Two bevel wheels in a robot wrist, with 72 teeth against 12, need their tooth play set at assembly by a piece between wheel and shaft. One design must serve both places.

Datum: the shaft axis. The shaft's seat is 38.5 mm in diameter and the wheel's hub face, on its toothed side, 40 mm, both flat. A thicker piece so moves the wheel away from its pinion. A 12 mm shank passes through the middle. Four M4 screws on a 21 mm circle, at 45° to the cross lines, clamp the joint. In one place two 5 mm pins also pass through, on the same circle at 0° and 180°. In the other, a 4 mm wide key stands up to 7.5 mm from the axis, at 0°.

The gap to fill runs from 0.3 to 0.7 mm, 0.5 nominal. Torque peaks at 37 N·m and goes through pins, key and screws. Runs in grease. 800 a year.

Flatness and exact thickness are all that matter, so it is cut by laser from rolled DC01 shim stock and tumbled to take off burrs that would tilt the wheel. Stock comes in graded thicknesses, so one outline covers 0.3 to 0.7 mm; 0.5 mm is drawn.

With 72 teeth against 12, the wheel is nearly flat. Moving it 0.1 mm along its axis changes the tooth play by about 0.07 mm, fine enough to set by choice of shim.

The outside is 33 mm, inside both seats. The middle opening is a 12.4 mm circle crossed by a slot 6 mm wide and 27 mm long. That slot clears both pins in one place and the key in the other, so a single part serves. Four 4.5 mm holes pass the M4 screws and leave about 2 mm of metal to the opening.

The model, in FreeCAD:

```python
"""Wheel shim."""

import math
import FreeCAD as App
import Part
from FreeCAD import Vector

CLEAR = {3: 3.4, 4: 4.5, 5: 5.5, 6: 6.6, 8: 9, 10: 11, 12: 13.5, 16: 18.5}
SHIM = 0.5  # each shim is picked at assembly, from 0.3 to 0.7


def polar(radius, angle):
    return Vector(radius * math.cos(math.radians(angle)), radius * math.sin(math.radians(angle)), 0)


def bolt_circle(diameter, count, start=0):
    return [polar(diameter / 2, start + 360 * k / count) for k in range(count)]


WHEEL_SCREWS = bolt_circle(21, 4, 45)
WHEEL_PINS = bolt_circle(21, 2)

# Slot round the two wheel pins
right, left = WHEEL_PINS
side = Vector(0, 3, 0)
end = Vector(3, 0, 0)
outline = Part.Wire([
    Part.Arc(right - side, right + end, right + side).toShape(),
    Part.LineSegment(right + side, left + side).toShape(),
    Part.Arc(left + side, left - end, left - side).toShape(),
    Part.LineSegment(left - side, right - side).toShape(),
])
slot = Part.Face(outline).extrude(Vector(0, 0, SHIM))

sheet = Part.makeCylinder(16.5, SHIM)
sheet = sheet.cut(Part.makeCylinder(6.2, SHIM))
sheet = sheet.cut(slot)
for point in WHEEL_SCREWS:
    sheet = sheet.cut(Part.makeCylinder(CLEAR[4] / 2, SHIM, point))

result = sheet.removeSplitter()
Part.show(result)
```
